- Keeps four AA cells in an open case that hangs upside down under a toy robot. Pupils take it off and refit it without tools.
- Datum: the underside of the case's deck, on its centre line; y runs across the cells.
- Cells lie side by side at y = ±8 and ±24 mm. Their bays are 14.8 mm deep; cells are up to 14.5 mm in diameter.
- The case's side walls have outer faces at y = ±32.9 mm and are 1.5 mm thick. Each has a window 14.4 mm wide, from the deck down to a ledge at 4.2 mm.
- The deck reaches y = ±39 mm. Legs 5 mm across flats stand 15 mm either side of the strap's centre line, at y = ±35 mm.
- The cells weigh 92 g together. The toy is carried about by hand.
- 10,000 a year.

A shallow U in ABS passes under all four cells and hooks into both windows. It is 14 mm wide to suit them and 1.8 mm thick. Its floor lies at 14.8 mm, so the largest cell has 0.3 mm of play.

The hooks reach 0.8 mm into the wall and rest on the ledges with 0.1 mm to spare. Sloping tips spread the arms as the strap is pushed on. Even if only the 10.7 mm arm bent, the strain would be 1.5 x 1.8 x 0.8 / 10.7² = 1.9 %. The 9 mm inside corners and the long floor bend too, so the real figure is lower. The cells weigh only 0.9 N, so the snap need not be stiff.

A tab 2.5 mm long on each arm gives a fingertip something to pull, and stays under the deck's edge.

The strap is moulded on edge and parted along its middle, with 0.5 degree draft each way. The hooks then lie in the parting direction and need no slides.

CAD program (CadQuery, mm):

```python
"""Cell strap. It snaps on across the four cells, in the case's coordinates; moulded along its width."""

import math

import cadquery as cq

CELL_PITCH, CELL_BAY = 16, 14.8
CASE_WALL = 1.5
CASE_DRAFT = 0.5
STRAP_W, STRAP_T, STRAP_GAP, STRAP_TIP = 14, 1.8, 0.1, 1.4      # the strap under the cells, its play, and its ends' distance from the deck
BARB, CATCH_DEPTH, STRAP_TAB = 0.8, 4.2, (2.5, 1.4)     # its hooks, the ledges that they hang on, and the tabs that pull them off
CELL_YS = [CELL_PITCH * (k - 1.5) for k in range(4)]
CASE_HALF = CELL_YS[-1] + CELL_BAY / 2

inner, catch, (tab, tab_t) = CASE_HALF + CASE_WALL + STRAP_GAP, STRAP_GAP - CATCH_DEPTH, STRAP_TAB
radius = inner - CELL_YS[-1]
bend_z = radius - CELL_BAY
hook = [(inner, catch), (inner - BARB - STRAP_GAP, catch), (inner - BARB - STRAP_GAP, catch + 0.5), (inner + STRAP_GAP, -STRAP_TIP),
        (inner + STRAP_T + tab, -STRAP_TIP), (inner + STRAP_T + tab, -STRAP_TIP - tab_t), (inner + STRAP_T, -STRAP_TIP - tab_t)]

profile = cq.Workplane("YZ").moveTo(CELL_YS[0], -CELL_BAY).lineTo(CELL_YS[-1], -CELL_BAY)
profile = profile.tangentArcPoint((inner, bend_z), relative=False)
for y, z in hook:
    profile = profile.lineTo(y, z)
profile = (
    profile.lineTo(inner + STRAP_T, bend_z)
    .tangentArcPoint((CELL_YS[-1], -CELL_BAY - STRAP_T), relative=False)
    .lineTo(CELL_YS[0], -CELL_BAY - STRAP_T)
    .tangentArcPoint((-inner - STRAP_T, bend_z), relative=False)
)
for y, z in reversed(hook):
    profile = profile.lineTo(-y, z)
profile = (
    profile.lineTo(-inner, bend_z)
    .tangentArcPoint((CELL_YS[0], -CELL_BAY), relative=False)
    .close()
)

# the draft narrows the profile from the middle to both sides
middle = profile.val()
inset = STRAP_W / 2 * math.tan(math.radians(CASE_DRAFT))
side = middle.offset2D(-inset, "intersection")[0].moved(cq.Location((STRAP_W / 2, 0, 0)))
half = cq.Solid.makeLoft([middle, side], True)

result = cq.Workplane(obj=half).mirror("YZ", union=True)
```
